- The moving half of a lift-off hinge on a small oven door; 1,200 a year, two on each door.
- Datum: the pin's axis, and the top of the 0.8 mm nylon washer that the knuckle rides on.
- Pins: 4 mm steel, fixed in the cabinet, standing 15.2 mm (lower) and 13.2 mm (upper) above the washers. The same piece must suit both.
- The door's side wall is 1.2 mm sheet, and its outer face lies 7 mm from the axis. M4 screws come through it from inside the door, 23 and 34 mm above the datum.
- The cabinet's front face lies 7 mm behind the axis. The door swings 149.5 degrees and must not touch it.
- The door weighs about 2.6 kg, with its centre 135 mm from the axis. The hinges are 181 mm apart.
- The door is lifted off for cleaning.

Free-cutting brass runs on a steel pin without grease, so the bearing is simply a hole in the block. The knuckle is 12 x 8 mm brass C360, sawn 40 mm long, drilled, tapped and nickel plated.

The bore is 4.2 mm in diameter and 16 mm deep. That is 0.8 mm more than the longer pin needs, so the door's weight rests on the washer and never on the pin's end. The side force is 25.5 x 135 / 181 = 19 N, under 0.4 MPa on the shorter pin.

The M4 holes sit above the bore, with 5 mm of solid metal between, so a screw cannot reach the pin.

The block is offset: 7 mm from the axis to the door, but only 5 mm on the far side. With 1.5 mm corner radii, the far side swings within 5.8 mm of the axis and clears the cabinet by 1.2 mm.

The part in FreeCAD (millimetres):

```python
"""Hinge knuckle."""

import FreeCAD as App
import Part
from FreeCAD import Vector

DOOR_W = 256
HINGE_X = -135
KNUCKLE_W, KNUCKLE_T, KNUCKLE_H, KNUCKLE_R = 12, 8, 40, 1.5
KNUCKLE_BORE = 4.2
KNUCKLE_DEPTH = 16
KNUCKLE_SCREWS = (23, 34)
KNUCKLE_X = -DOOR_W / 2 - HINGE_X

knuckle = Part.makeBox(KNUCKLE_W, KNUCKLE_T, KNUCKLE_H,
                       Vector(KNUCKLE_X - KNUCKLE_W, -KNUCKLE_T / 2, 0))
upright = [e for e in knuckle.Edges if abs(e.BoundBox.ZLength - KNUCKLE_H) < 0.01]
knuckle = knuckle.makeFillet(KNUCKLE_R, upright)

holes = [Part.makeCylinder(KNUCKLE_BORE / 2, KNUCKLE_DEPTH)]
for z in KNUCKLE_SCREWS:
    holes.append(Part.makeCylinder(2, KNUCKLE_W + 2,
                                   Vector(KNUCKLE_X - KNUCKLE_W - 1, 0, z),
                                   Vector(1, 0, 0)))
knuckle = knuckle.cut(holes)

result = knuckle
Part.show(result)
```
